A calf cuff has to fit legs of different width. Its padded side shells screw to two struts, and removable spacers between shell and strut set the width.

- The shell's back is flat, 14 mm wide and 52 mm high.
- The strut's face has strap slots starting 7 mm either side of its centre line. Straps must run freely there.
- Three M3 screw positions lie on the centre line, 20 mm apart, the middle one at half height. Two are used at a time, depending on the cuff's height.
- One spacer on each side should change the cuff's width by 5 to 7 mm. Up to two are stacked.
- Each strut presses inward with 232 N.
- Sweat and frequent refitting.

Eight go into each machine, 80 a year.

Thickness is the real choice here. At 3 mm, a pair of spacers changes the cuff by 6 mm, and a stack of two gives a second step of the same size.

The outline copies the shell's back, 14 × 52 mm with 2 mm corners. It supports the shell fully and ends where the strap slots begin. All three screw positions have 3.4 mm holes, so the same spacer serves at every height of the cuff and fits either way up.

Pressure is low: 232 N on about 700 mm² is 0.33 MPa. Black acetal sheet carries that without creeping noticeably, takes up hardly any sweat and comes at an even thickness. Laser cutting gives the outline and holes in one pass, with nothing left to machine.

CAD program (build123d, mm):

```python
"""Cuff spacer. Between shell and strut. With one spacer the screws are 12 long, with none 8."""

from build123d import *

SLOT_ROWS = (260, 280, 300, 320)
SHELL_H = 52
SHELL_BACK = 14
CUFF_SPACER_T = 3
SHELL_PITCH = SLOT_ROWS[1] - SLOT_ROWS[0]
M3_HOLE = 3.4


def cuff_spacer_outline():
    with BuildSketch() as sketch:
        RectangleRounded(SHELL_BACK, SHELL_H, 2)
        with GridLocations(0, SHELL_PITCH, 1, 3):
            Circle(M3_HOLE / 2, mode=Mode.SUBTRACT)
    return sketch.sketch


face = cuff_spacer_outline()
thickness = CUFF_SPACER_T

with BuildPart() as part:
    extrude(face, thickness, dir=(0, 0, 1))

result = part.part
```
